Design the hollow bend that joins a robot's elbow joint to its forearm. Datum: the joint's axis and its seam face.
- Joint side: the housing across the seam is 120 mm outside with a 110 mm bore, 13 mm of which is free for a spigot. The joint's output flange, 90 mm across, enters from there and stops 1 mm above the seam face. It has fifteen radial M4 threads at 7.5 mm and a 5 mm dowel at 7 mm, in sixteen even stations.
- Forearm side: a tube, 76 mm outside, at right angles to the joint's axis. Its centre is 72 mm from the seam and it starts 95 mm from the axis. Its bore is 69.5 mm for 32 mm and is bonded on, with four M3 screw holes at 21 mm, evenly spaced, the first 45° from the side away from the seam.
- A cable guide's two M4 screws pass the tube at 8 and 23 mm, 58° clockwise, seen from the forearm, from the side away from the seam.
- Wires with small plugs pass inside.
- Bending: 157 N m at peak, 232 in an emergency stop.
- 300 a year.

A hollow, curved piece that narrows from 120 to 76 mm suits a casting. At 300 a year, sand moulds with a core cost little, and A356 fills a 4.5 mm wall.

The outside runs through seven round sections, so there is no corner to catch a sleeve or gather stress. Where it is 76 mm across, the wall gives 17 cm³ of section modulus: 232 N m makes 14 MPa.

Only the ends are machined, from 2 mm of stock. At the joint, a 13 mm spigot is bored 90 mm for the flange, with countersunk radial holes; the cones seat without play. An 86 mm opening behind it passes the wires.

At the forearm, a nose 31 mm long fits the tube. Its wall is thicker, 6.7 mm, so that the M3 and M4 screws find full threads in it.

The model, in build123d:

```python
"""Elbow."""

import math
from dataclasses import dataclass, replace
from types import SimpleNamespace
from build123d import *

JOINT_SIZES = dict(
    name=("Large", "Small"),
    r=(60, 40),
    length=(130, 100),
    branch_z=(66, 47),  # seam to the branch's axis
    neck=(72, 55),  # axis to the branch's seam
    blend=(9, 12),
    ring_h=(4, 3.5),
    cap_h=(14, 14.5),
    # Walls and coupling
    wall=(5, 4.7),
    spigot_h=(13, 10),
    socket_r=(45, 28),
    thread=(4, 3),
    stations=(16, 8),  # the gear's output screws, and between them the coupling's dowel and radial screws
    dowel=((5, 16), (4, 12)),
    coupling_z=(7.5, 6.3),
    service_d=(8, 6),
    coupling_screw=(16, 12),
    # Hat type strain wave gear, sizes 25 and 14
    gear_r=(55, 35),
    spline_r=(42.5, 25),
    pitch_r=(32, 18),
    teeth_w=(10, 6),
    gear_seat=(47, 36),
    hat_t=(4, 3),
    output_circle=(38.5, 22),
    output_screw=(30, 20),
    gear_circle=(51, 32),
    gear_screws=(12, 8),
    gear_start=(15, 0),
    gear_screw=(20, 16),
    cam_r=(22.5, 12.5),  # the bore of its flexible bearing
    hat_seal=((93, 1), (57.5, 0.8)),  # bore and cord of the O-rings in the gear's two mounting faces
    spline_seal=((67, 1), (38, 0.6)),
    # Shaft with ball bearings 6805 and 6803, seals, and cable tube with ball bearings 6704 and 6702
    journal_r=(12.5, 8.5),
    race_r=(14.4, 9.95),
    bearing_r=(18.5, 13),
    bearing_w=(7, 5),
    collar_r=(14, 9.5),
    track_r=(21, 15),
    seal_r=(27.5, 20),
    seal_w=(7, 5),
    seal_lead=(1.75, 1.25),  # a side, of the DIN 3760 cone that opens the lip
    nose_seal_r=(16, 11.5),
    nose_seal_w=(4, 3),
    flats=(22, 15),
    snap_groove_r=(12.15, 8.2),
    tube_r=(9, 6),
    hub_r=(10, 7.5),
    tube_bearing_r=(13.5, 10.5),
    board_hole=(13, 9),  # the bus plugs pass it
    bundle_d=(5.8, 4),
    # Motor, brake, encoders and board
    deck=(57, 43),  # cap side of the bulkhead
    barrel_r=(47, 28.5),
    ribs=((60, 180, 300), (60, 202.5, 300)),  # each lies between two gear screws
    stator_r=(42.5, 25),
    gap_r=(31.5, 17.5),
    rotor_r=(18, 13),
    stack_z=(64, 49),
    stack=(18, 8),
    winding=(5.5, 4),
    plate_z=(89, 63),
    plate_t=(5, 4),
    brake_z=(96, 68),
    brake_r=(41, 25),
    brake_h=(13, 11),
    brake_thread=(3, 2.5),
    brake_screw=(12, 10),
    encoder_r=(20, 15),
    pillar_circle=(50.5, 31.5),
    pillars=((25, 18), (22, 16)),
    spacer_h=(3, 5),  # the small board's motor socket stands over the tube nut, and its pins clear it by 1.6
    wire_gap=(42, 26),  # plates and board end here, so that the wires pass
    # Sockets on the drive board: J1 and J6 bus by the tube, J2 and J7 bus by the branch, J3 motor, J4 brake, J5 encoder, J8 fused outlet for the wrist
    sockets=(dict(J1=(-34, -19), J2=(20, -5), J3=(20, 17.9), J4=(28, -29), J5=(30, 33), J6=(5, -18), J7=(31, -18), J8=(-29, -3)),
             dict(J1=(-22.5, -7.5), J2=(12.5, -7.3), J3=(12.5, 1.8), J4=(11.5, -19.5), J5=(14, 17.2), J6=(-15, 1.5), J7=(19, -16))),
    # Wire between plugs and grommets; a pair is the bus's power and its data
    free=(dict(motor=70, brake=80, encoder=85, bow=(44, 38), tube=145, branch=(90, 115)), dict(motor=62, brake=70, encoder=65, bow=(33, 34), tube=112, branch=(77, 100))),
    rated=(130, 13),  # what the motors give through the gears, and under the gears' limits for average torque
    peak=(157, 28),
)
LARGE, SMALL = (SimpleNamespace(**{key: pair[k] for key, pair in JOINT_SIZES.items()}) for k in (0, 1))
LEAD_IN = 0.5
CLOSE = 0.01  # a side, off the inner piece of the fits that centre the motor shaft in its gear
JOURNAL_FIT = 0.005  # a side, on a bearing's journal: k5
DOWEL_PLAY = 0.05
REAMED = 0.3  # what a reamer takes off the diameter
STOCK = 2  # on the machined faces of castings
PRINT = 18  # a core's print
BRANCH_WEB = 7
FLANGE_Z = 1  # the shoulder in a socket
SEAL_CONE = 20
TUBE_BEARING_W = 4
CAM_PRESS = 0.02
SNAP_GROOVE_W = 1.3
SNAP_LAND = 1.5
RING_WEB = 1.5
RING_GAP = 0.5
OUTPUT_RING_H = 2.5
RING_NUT_T = 2
ENCODER_PLATE_T = 2
ZERO_MARK = 135  # on a skirt; the next link's mark faces it in the pose in which the arm is calibrated
for j in (LARGE, SMALL):
    j.spigot_r = j.gear_r - 0.3
    j.o_ring_bore = 2 * j.gear_r + 2
    j.seat_r = j.journal_r + JOURNAL_FIT
    j.rear_seat_r = j.journal_r - CLOSE  # the rear bearing slides on by hand, and is bonded
    j.mouth_r = j.r - j.wall + 1.5
    j.teeth_z = j.spigot_h + j.teeth_w
    j.rotor_z = j.stack_z - 2
    j.cam_seat_r = j.collar_r + (CAM_PRESS if j is SMALL else -JOURNAL_FIT)
    j.front_bearing_z = j.spigot_h - j.bearing_w
    j.rear_bearing_z = j.brake_z - j.bearing_w
    j.journal_end = j.brake_z + SNAP_GROOVE_W + SNAP_LAND
    j.flats_z = j.journal_end + 1.7
    j.tail_r = j.journal_r - 0.5
    j.plate_r = j.mouth_r - 0.5
    j.cored_r = j.plate_r - 1.5
    j.cone_z = j.rotor_z - j.seal_lead / math.tan(math.radians(SEAL_CONE))
    j.motor_ring_z = j.brake_z + j.brake_h + RING_GAP
    j.shaft_nut_z = j.motor_ring_z + RING_WEB
    j.output_ring_z = j.shaft_nut_z + RING_NUT_T + RING_GAP
    j.tube_bearing_z = j.output_ring_z + OUTPUT_RING_H + RING_GAP
    j.tube_nut_z = j.tube_bearing_z + TUBE_BEARING_W
    j.tube_thread = 2 * j.tube_r - 1
    j.shaft_nut, j.tube_nut = (j.flats, j.encoder_r - 4.5), (j.tube_thread, j.hub_r + 1.2)  # thread and outer radius
    j.shaft_bearing = (j.journal_r, j.race_r, j.bearing_r, j.bearing_w)
    j.tube_bearing = (j.hub_r, j.hub_r + 1.4, j.tube_bearing_r, TUBE_BEARING_W)
    j.encoder_z = j.plate_z + j.plate_t + j.pillars[0]
    j.board_z = j.encoder_z + ENCODER_PLATE_T + j.spacer_h
    j.cap_z = j.length + j.ring_h
    j.branch = Pos(j.neck, 0, j.branch_z) * Rot(0, 90, 0)
FOREARM_R = 38
FOREARM_LAP = 32
ELBOW_END, ELBOW_WALL, ELBOW_BORE_R = 95, 4.5, 28
ELBOW_ROWS = [  # each round section: its outermost and its innermost point (x, z)
    ((-LARGE.r, 0), (LARGE.r, 0)), ((-57, -26), (60, -8)), ((-45, -58), (62, -16)), ((-22, -87), (65, -23)), ((12, -105), (71, -29)), ((52, -110), (81, -33)),
    ((ELBOW_END, -LARGE.neck - FOREARM_R), (ELBOW_END, -LARGE.neck + FOREARM_R)),
]
ELBOW_OUT = Pos(ELBOW_END, 0, -LARGE.neck) * Rot(0, 90, 0)
FOREARM_SCREW_Z = 21
GUIDE_SCREW_Z = (8, 23)
ELBOW_GUIDE = Rot(0, 0, -58)
UP, DOWN = (Align.CENTER, Align.CENTER, Align.MIN), (Align.CENTER, Align.CENTER, Align.MAX)
TO_X = Rot(0, 90, 0)
PITCH = {2: 0.4, 2.5: 0.45, 3: 0.5, 4: 0.7, 5: 0.8, 6: 1, 8: 1.25, 10: 1.5, 12: 1.75, 20: 2.5}
CLEARANCE = {2: 2.4, 2.5: 2.9, 3: 3.4, 4: 4.5, 5: 5.5, 6: 6.6, 8: 9, 10: 11, 12: 13.5}
SUNK_HEAD = {3: 5.6, 4: 7.5}  # DIN 965
SUNK = 0.3  # a countersunk head under a round face


@dataclass
class Holes:
    """Like holes. Each place lies in a hole's mouth, with +z out of the metal."""
    places: list
    d: float
    depth: float
    thread: float = 0
    thread_depth: float = 0
    pitch: float = 0
    sink: float = 0
    flat: bool = False
    reamed: bool = False
    through: bool = False

    def on(self, frame):
        return replace(self, places=[frame * place for place in self.places])


def tapped(places, thread, depth, through=False, pitch=None):
    pitch = pitch or PITCH[thread]
    return Holes(places, thread - pitch, depth + (0 if through else 3 * pitch), thread, depth, pitch, through=through)


def passing(places, thread, depth, sunk=False):
    return Holes(places, CLEARANCE[thread], depth, sink=SUNK_HEAD[thread] + 2 * SUNK if sunk else 0, through=True)


def drill(*groups):
    """Cuts holes in the part that is being built."""
    for holes in groups:
        r = (holes.thread or holes.d) / 2
        mouth = [(holes.sink / 2 + 0.1, 0.1), (r, r - holes.sink / 2)] if holes.sink else [(r, 0.1)]
        if holes.through or holes.flat and not holes.thread:
            bottom = [(r, -holes.depth), (0, -holes.depth)]
        else:
            pilot, sized = holes.d - REAMED * holes.reamed, holes.thread_depth or holes.depth - 0.5
            run_out = [(r, -sized), (pilot / 2, -sized)] if holes.thread or holes.reamed else []
            bottom = [*run_out, (pilot / 2, -holes.depth), (0, -holes.depth - (0 if holes.flat else 0.3 * pilot))]
        with Locations(*holes.places):
            add(turned([(0, 0.1), *mouth, *bottom]), mode=Mode.SUBTRACT)


def circle_of(count, r, z, start=0, facing=Rot()):
    return [Rot(0, 0, start + 360 * k / count) * Pos(r, 0, z) * facing for k in range(count)]


def chamfered(profile):
    """The corners (r, z) of a closed profile; a third number is that corner's chamfer."""
    points = []
    for k, (r, z, *size) in enumerate(profile):
        for other in (profile[k - 1], profile[(k + 1) % len(profile)]) if size else ():
            share = size[0] / math.dist((r, z), other[:2])
            points.append((r + (other[0] - r) * share, z + (other[1] - z) * share))
        if not size:
            points.append((r, z))
    return points


def turned(profile):
    with BuildPart() as body:
        with BuildSketch(Plane.XZ):
            Polygon(*chamfered(profile), align=None)
        revolve(axis=Axis.Z)
    return body.part


def coupling_places(j, r):
    """The screws' cones seat without play, and carry a coupling's torque: 230 N each at the peak of 157 N m."""
    return circle_of(j.stations, r, j.coupling_z, 180 / j.stations, TO_X)[1:]


def dowel_places(j, r):
    """One radial dowel clocks a coupling. Each piece is drilled alone, from its pilot and shoulder, so that any joint fits any link."""
    return circle_of(1, r, (j.spigot_h + FLANGE_Z) / 2, 180 / j.stations, TO_X)


def spigot_profile(j):
    """From the seam over the spigot, which the next skirt covers, into the socket that takes an output flange."""
    return [(j.spigot_r, 0), (j.spigot_r, j.spigot_h, LEAD_IN), (j.socket_r, j.spigot_h, LEAD_IN), (j.socket_r, FLANGE_Z), (j.socket_r - 2, FLANGE_Z)]


def spigot_holes(j):
    wall = j.spigot_r - j.socket_r + 0.5
    return [passing(coupling_places(j, j.spigot_r), j.thread, wall, sunk=True), Holes(dowel_places(j, j.spigot_r), j.dowel[0] + DOWEL_PLAY, wall, reamed=True, through=True)]


def zero_mark(r, z, turn=0):
    """A drilled dot beside a seam."""
    return Holes(circle_of(1, r, z, ZERO_MARK + turn, TO_X), 2, 0.8, flat=True)


def elbow_loft(wall=0):
    with BuildPart() as bend:
        for (x0, z0), (x1, z1) in ELBOW_ROWS:
            across = Vector(x1 - x0, 0, z1 - z0)
            with BuildSketch(Plane(((x0 + x1) / 2, 0, (z0 + z1) / 2), across, (across.Z, 0, -across.X))):
                Circle(across.length / 2 - wall)
        loft()
    return bend.part


def elbow_core():
    with BuildPart() as core:
        add(elbow_loft(ELBOW_WALL))
        split(bisect_by=Plane.XY.offset(-BRANCH_WEB), keep=Keep.BOTTOM)
        split(bisect_by=Plane.YZ.offset(ELBOW_END - 6), keep=Keep.BOTTOM)
        with Locations((0, 0, -BRANCH_WEB - 2)):
            Cylinder(LARGE.socket_r - 2 - STOCK, BRANCH_WEB + 2 + LARGE.spigot_h + PRINT, align=UP)
        with Locations(ELBOW_OUT * Pos(0, 0, -8)):
            Cylinder(ELBOW_BORE_R, 8 + FOREARM_LAP + PRINT, align=UP)
    return core.part


def elbow_nose_profile():
    return [(ELBOW_BORE_R, 0), (SMALL.spigot_r, 0), (SMALL.spigot_r, FOREARM_LAP - 1, 1), (ELBOW_BORE_R, FOREARM_LAP - 1)]


def forearm_screw_places(r):
    return circle_of(4, r, FOREARM_SCREW_Z, 45, TO_X)


def guide_screw_places(r):
    return [Pos(r, 0, z) * TO_X for z in GUIDE_SCREW_Z]


def forearm_threads(places=forearm_screw_places, thread=3):
    return tapped(places(SMALL.spigot_r), thread, SMALL.spigot_r - ELBOW_BORE_R + 0.5, through=True)


def elbow_holes():
    return [*spigot_holes(LARGE), zero_mark(LARGE.r, -4, 180), forearm_threads().on(ELBOW_OUT), forearm_threads(guide_screw_places, 4).on(ELBOW_OUT * ELBOW_GUIDE)]


with BuildPart() as elbow:
    add(elbow_loft())
    add(elbow_core(), mode=Mode.SUBTRACT)
    Cylinder(LARGE.socket_r - 2, BRANCH_WEB, align=DOWN, mode=Mode.SUBTRACT)
    add(turned([(LARGE.socket_r - 2, 0), *spigot_profile(LARGE)]))
    with Locations(ELBOW_OUT):
        add(turned(elbow_nose_profile()))
    drill(*elbow_holes())

result = elbow.part
```
